A linear slide stands on four feet, two along each side of its rail, on a flat machine bed.

- The rail is 40 mm wide with flat sides and underside. Each side has a slot for M3 slot nuts, centred 12 mm above the underside.
- The bed is fastened with M4 cap screws, driven from above before or after the rail is in place.
- The customer's motor is 57 mm square, its axis 23 mm above the rail's underside, and must clear the bed.
- The carriage passes over the feet. Its lowest point is 21.5 mm above the rail's underside, and it overhangs each side by 16 mm.
- Load on one foot: up to 80 N down, motor included, and 35 N along the rail.
- Indoors, 12,000 pieces a year.

The motor reaches 28.5 mm below an axis that is only 23 mm up, so the rail must stand at least 5.5 mm off the bed. The foot's base is 6 mm thick and reaches 8 mm under the rail, which lifts it just enough.

From the base a 4 mm wall rises beside the rail to 23 mm above the bed. That is 17 mm above the rail's underside, 4.5 mm below the carriage. Two M3 screws, 24 mm apart, pass through the wall into slot nuts. The M4 holes lie 40 mm apart and 8 mm outside the rail, where a key reaches them beside it.

At 12,000 a year this is an A380 die casting, drafted 1.2°, with the M4 holes cored. A 4 mm fillet stiffens the root of the wall, and a 3 mm pocket under the base saves metal. Only the rail's seat is milled, and the M3 holes drilled and spot-faced.

The part in build123d (millimetres):

```python
"""Foot."""

import math
from build123d import *

M3_CLEAR = 3.4
M4_CLEAR = 4.5
SLOT_Z = 12
DRAFT = 1.2
CORE_DRAFT = 2.5
ROOT_R = 0.8
FOOT_L = 50
FOOT_H = 23
FOOT_BASE = 6
FOOT_OUT, FOOT_UNDER, FOOT_WALL = 12.5, 8, 4
FOOT_TOP_R, FOOT_CORNER_R, FOOT_ROOT_R = 6, 2.5, 4
FOOT_SCREW_X = 12
FOOT_SPOT_D = 6
FOOT_SEAT = 3.4
FOOT_HOLE_X, FOOT_HOLE_Y, FOOT_RECESS_D, FOOT_RECESS_Z = 20, 8, 7.4, 5
FOOT_CORE = (28, 15, 3)  # pocket in the underside
BOTH = (-1, 1)
ON_BASE = (Align.CENTER, Align.CENTER, Align.MIN)


def slope(degrees):
    return math.tan(math.radians(degrees))


def foot_casting(stock=0):
    """The foot as cast, with stock where the rail seats. Origin: on the floor, under the rail's side."""
    with BuildPart() as foot:
        with BuildSketch():
            with Locations((0, (FOOT_UNDER - FOOT_OUT) / 2)):
                RectangleRounded(FOOT_L, FOOT_OUT + FOOT_UNDER, FOOT_CORNER_R)
        extrude(amount=FOOT_H, taper=DRAFT)
        with BuildSketch(Plane.YZ) as section:
            lean = (FOOT_H - FOOT_BASE) * slope(DRAFT)
            back = stock + lean * bool(stock)
            Polygon((-FOOT_L, 0), (FOOT_L, 0), (FOOT_L, FOOT_BASE + stock), (back, FOOT_BASE + stock), (stock, FOOT_H), (lean - FOOT_WALL, FOOT_H),
                    (-FOOT_WALL, FOOT_BASE), (-FOOT_L, FOOT_BASE), align=None)
            fillet(section.vertices().sort_by_distance((-FOOT_WALL, FOOT_BASE))[0], FOOT_ROOT_R)
            if stock:
                fillet(section.vertices().sort_by_distance((back, FOOT_BASE + stock))[0], ROOT_R)
        extrude(amount=FOOT_L, both=True, mode=Mode.INTERSECT)
        fillet(foot.faces().sort_by(Axis.Z)[-1].edges().filter_by(Axis.Y), FOOT_TOP_R)
        length, width, depth = FOOT_CORE
        with BuildPart(mode=Mode.SUBTRACT) as pocket:
            with BuildSketch():
                with Locations((0, (FOOT_UNDER - FOOT_OUT) / 2)):
                    RectangleRounded(length, width, FOOT_CORNER_R)
            extrude(amount=depth, taper=2 * CORE_DRAFT + 1)
            fillet(pocket.faces().sort_by(Axis.Z)[-1].edges(), ROOT_R)
        # Cored holes for M4 screws into the machine's bed, with recesses for their heads
        for z, diameter, high in [(0, M4_CLEAR, FOOT_RECESS_Z), (FOOT_RECESS_Z, FOOT_RECESS_D, FOOT_ROOT_R + 1)]:
            with Locations(*[(end * FOOT_HOLE_X, -FOOT_HOLE_Y, z) for end in BOTH]):
                Cone(diameter / 2, diameter / 2 + high * slope(CORE_DRAFT + 1), high, align=ON_BASE, mode=Mode.SUBTRACT)
    return foot.part


with BuildPart() as foot:
    add(foot_casting())
    with Locations(Plane.XZ.offset(FOOT_WALL)):
        with Locations(*[(end * FOOT_SCREW_X, FOOT_BASE + SLOT_Z) for end in BOTH]):
            CounterBoreHole(M3_CLEAR / 2, FOOT_SPOT_D / 2, FOOT_WALL - FOOT_SEAT)

result = foot.part
```
